A hundred times a year we need the part that holds a 3.8 kg battery down, and keeps it from sliding sideways, in a robot that may drop off an 80 mm step; the rebound is taken as 75 N upward. Taking as datum the middle of the seat on which its feet stand, the battery is 190 mm across, its top is 114 mm up and carries soft foam squeezed to 4 mm, M5 threads lie 111 mm to each side, and turning axle ends reach in to 121 mm. Terminals and lifting loops leave the battery's top free for 31 mm fore and aft of the middle, and a technician removes the part from above.

A hat section does both jobs: its crown presses on the foam, and its legs stand beside the battery. It is laser-cut from 1.5 mm DC01, folded with the feet first, and zinc plated.

The strap is 40 mm wide, which leaves 11 mm to the nearest terminal. The legs are 191 mm apart inside, 0.5 mm clear at each end of the battery. The crown's underside is 118 mm above the seat, and that sets the foam's squeeze.

Spread along the crown, 75 N gives 75 × 192.5 / 8 = 1,800 N mm on 40 × 1.5² / 6 = 15 mm³, or 120 MPa. That is under DC01's 140 MPa, but not by much, and the foam's own pressure adds to it, so the foam has to stay soft.

The foot holes are 6.6 mm for M5 screws, to take up the error of four bends. Both screws are driven from above.

The part in OpenSCAD (millimetres):

```openscad
// Battery strap.

$fn = 96;

SKIRT_Z = 80;
TUB_T = 2;
FLOOR_Z = SKIRT_Z + TUB_T;
BATTERY_L = 190;
BATTERY_H = 110;
PAD_FITTED = 4;
STRAP_T = 1.5;
STRAP_W = 40;
STRAP_FOOT = 24;
STRAP_BOLT_Y = 111;
CRADLE_Z = FLOOR_Z + STRAP_T;
BATTERY_Z = CRADLE_Z + PAD_FITTED;
STRAP_Z = BATTERY_Z + BATTERY_H + PAD_FITTED;
CLEAR_M6 = 6.6;
SIDES = [-1, 1];

STRAP_LEG_Y = BATTERY_L / 2 + 0.5 + STRAP_T / 2;

half = [
    [STRAP_LEG_Y + STRAP_FOOT, STRAP_T / 2],
    [STRAP_LEG_Y, STRAP_T / 2],
    [STRAP_LEG_Y, STRAP_Z - CRADLE_Z + STRAP_T / 2]
];

function reversed(list) = [for (i = [len(list) - 1 : -1 : 0]) list[i]];
function heading(a, b) = atan2(b.y - a.y, b.x - a.x);
function left(angle) = [-sin(angle), cos(angle)];

// The arc at corner p between a and b, d to the left of a middle line bent to radius r.
function bend(a, p, b, r, d) =
    let (
        h = heading(a, p),
        u = [cos(h), sin(h)],
        v = (b - p) / norm(b - p),
        turn = atan2(cross(u, v), u * v),
        s = sign(turn),
        centre = p - u * r * tan(abs(turn) / 2) + s * r * left(h),
        steps = ceil($fn * abs(turn) / 360)
    )
    [for (k = [0 : steps]) centre - (s * r - d) * left(h + turn * k / steps)];

// One face of the sheet, d to the left of its middle.
function sheet_side(points, r, d) =
    let (n = len(points) - 1)
    concat(
        [points[0] + d * left(heading(points[0], points[1]))],
        [for (i = [1 : n - 1])
            each bend(points[i - 1], points[i], points[i + 1], r, d)],
        [points[n] + d * left(heading(points[n - 1], points[n]))]
    );

// The section of a bent sheet whose middle runs through points; radius is the inside one.
module bent_section(points, thickness, radius) {
    r = radius + thickness / 2;
    polygon(concat(
        sheet_side(points, r, thickness / 2),
        reversed(sheet_side(points, r, -thickness / 2))
    ));
}

module strap() {
    difference() {
        rotate([90, 0, 90])
            linear_extrude(STRAP_W, center = true)
                bent_section(
                    concat(half, [for (p = reversed(half)) [-p.x, p.y]]),
                    STRAP_T, STRAP_T
                );
        for (s = SIDES)
            translate([0, s * STRAP_BOLT_Y, 0])
                cylinder(h = 4 * STRAP_T, d = CLEAR_M6, center = true);
    }
}

strap();
```
